On each side of a driverless pallet truck, a horizontal 10 mm shelf juts from an upright chassis web and carries a sprung castor; this stiffener keeps the shelf square to the web. Measured from the corner where the shelf's top meets the web, the shelf reaches 212 mm out, the web rises 261 mm, and the castor's swivel axis lies 112 mm out. Its wheel trails that axis by 35 mm, can swing to any side, and pushes up with as much as 3 kN. The corner itself is filled by a weld with legs of about 7 mm, the truck works indoors, and 240 stiffeners are needed a year.

With its wheel swung outward, the castor tries to fold the shelf up with 3 kN x (112 + 35) mm = 441 N m. A triangle standing on the shelf turns that into compression in its own plane. I make both legs 160 mm, so the foot passes the castor's axis and still ends inside shelf and web.

It is laser-cut from 10 mm S355, as thick as the shelf, and welded in. At the web, 148 mm of its height is in contact, and the stress is 441,000 / (10 x 148² / 6), about 12 MPa. Stiffness is the purpose here, not strength.

The inner corner is cut off 12 mm along each leg, which clears the weld already there. The two outer points end in 15 mm flats, because a sharp tip would burn away and leave nowhere to carry the weld round.

CAD program (CadQuery, mm):

```python
"""Gusset."""

import cadquery as cq

PLATE_T = 10

result = (
    cq.Workplane("XY")
    .polyline([(12, 0), (160, 0), (160, 15), (15, 160), (0, 160), (0, 12)])
    .close()
    .extrude(PLATE_T)
)
```
